Three rectifier modules share one positive output of 160 A, which has to be gathered and led to a choke. Their M6 terminals lie in a row at x 0, 35 and 70 mm; the choke's post, 16 mm across with an M8 thread, stands at x 100, 132 mm above the row, and all four faces are level. Bare bars of other potential have their edges 16 mm below the row and 16 mm above it, the upper one ending at x 80, and a further one begins at x 130; 8 mm must stay free between bare bars. The yearly need is 2,000.

All the contact faces are level, so this can be a flat L of 3 mm copper with no bends: laser cut, deburred and tinned.

The leg along the modules is squeezed between two live bars. Each edge is 16 mm from the terminals' centre line, and 8 mm must stay free, so the leg is 16 mm wide. A 20 mm leg would leave only 6 mm. After the third module it carries 160 / 48 = 3.3 A/mm². The tightest place is beside the third terminal's 6.6 mm hole. The modules conduct in turn, so the first two send 160 A past it for two thirds of the time, which heats like a steady 160 × √(2/3) = 131 A: 4.6 A/mm² in 28 mm². This neck is under 7 mm long and makes less than 0.1 W, so it can stay.

The leg up to the choke has more room and is 20 mm wide, at 2.7 A/mm². Centred on the post, it passes 10 mm from the upper bar's end and 20 mm from the bar on its right. A 9 mm hole takes the M8 screw, and the end runs 12 mm past its centre to cover the post's face.

The part in CadQuery (millimetres):

```python
"""Plus feed bar."""

import cadquery as cq

CLEAR = {3: 3.4, 4: 4.5, 5: 5.5, 6: 6.6, 8: 9, 10: 10.5}
RECTIFIER_X, RECTIFIER_Z = (-120, -85, -50), 490
CHOKE_Z = 662
LEG = 40
COIL_Z = (CHOKE_Z - LEG, CHOKE_Z + LEG)  # plus, minus
CHOKE_POST_X = 20
BAR = 3
BAR_WIDTH = 20
FEED_WIDTH = 16
RECTIFIER_EDGE = RECTIFIER_X[0] - 10

# The origin lies under the M8 hole for the choke's post: x 100 in the brief, 132 above the row.
# The places above are measured in the whole drive.
datum = (-CHOKE_POST_X, COIL_Z[0])
origin = (-datum[0], -datum[1], 0)

left, right = datum[0] - BAR_WIDTH / 2, datum[0] + BAR_WIDTH / 2
bottom, top = RECTIFIER_Z - FEED_WIDTH / 2, COIL_Z[0] + 12

result = (
    cq.Workplane("XY", origin=origin)
    .polyline([
        (RECTIFIER_EDGE, bottom),
        (right, bottom),
        (right, top),
        (left, top),
        (left, bottom + FEED_WIDTH),
        (RECTIFIER_EDGE, bottom + FEED_WIDTH),
    ])
    .close()
    .extrude(BAR)
    # the inner corner stays sharp
    .edges("|Z").edges("<X or >X or >Y").fillet(2)
    .faces(">Z").workplane(origin=origin)
    .pushPoints([datum]).hole(CLEAR[8])
    .pushPoints([(x, RECTIFIER_Z) for x in RECTIFIER_X]).hole(CLEAR[6])
)
```
